A steel connector panel, 112 × 140 mm with 6 mm corners, closes an opening of 86 × 116 mm with 10 mm corners in the flat, milled back of a robot's base. Both are centred on one point, from which six M4 screws lie at (±50, ±64) and (±50, 0). Design the seal between them: the joint should close to 0.8 mm, keep out dust and splashed water to IP54, stand oily workshop air and survive the panel being opened for service. Yearly need: 1,200.

Two flat, stiff metal faces suit a flat rubber seal, and oily air points to NBR. A 1 mm sheet closed to 0.8 mm is squeezed by a fifth. It is die cut in one piece, so there is no joint in the ring to leak.

The outline follows the panel, 112 × 140 mm with 6 mm corners. The band is 12 mm wide, which leaves an opening of 88 × 116 mm. It therefore covers nearly all of the land and does not hang into the base's opening, where it could catch a lead.

All six screws lie 6 mm in from the panel's edge, in the middle of that band. Their 4.5 mm holes leave 3.75 mm of rubber on each side, so the seal is unbroken inside the screws. The holes also hold the gasket in place while the panel is fitted.

The part in build123d (millimetres):

```python
"""Panel gasket."""

from build123d import *

def grid(w, h, at=(0, 0)):
    """The corners of a rectangle."""
    return [(at[0] + i * w / 2, at[1] + j * h / 2) for i, j in ((1, 1), (-1, 1), (-1, -1), (1, -1))]


CLEAR = {3: 3.4, 4: 4.5, 5: 5.5, 6: 6.6, 8: 9, 10: 11}
GASKET_T = 1
PANEL = (112, 140)
PANEL_SCREWS = [*grid(100, 128), (50, 0), (-50, 0)]


def rounded_box(w, h, r, at=(0, 0)):
    def outline(inset):
        with BuildSketch() as shape:
            with Locations(at):
                RectangleRounded(w - 2 * inset, h - 2 * inset, r - inset)
        return shape.face()
    return outline


def flat(outline, t, *holes, band=None):
    """A flat blank with (points, diameter) holes; with a band, a gasket of that width."""
    outside, inside = outline(0), band and outline(band)
    with BuildPart() as sheet:
        with BuildSketch():
            add(outside)
            if band:
                add(inside, mode=Mode.SUBTRACT)
            for points, d in holes:
                with Locations(*points):
                    Circle(d / 2, mode=Mode.SUBTRACT)
        extrude(amount=t)
    return sheet.part


def frame(w, h, r):
    """A rectangle whose corners keep their radius as it is inset."""
    return lambda inset: rounded_box(w, h, r + inset)(inset)


result = flat(frame(*PANEL, 6), GASKET_T, (PANEL_SCREWS, CLEAR[4]), band=12)
```
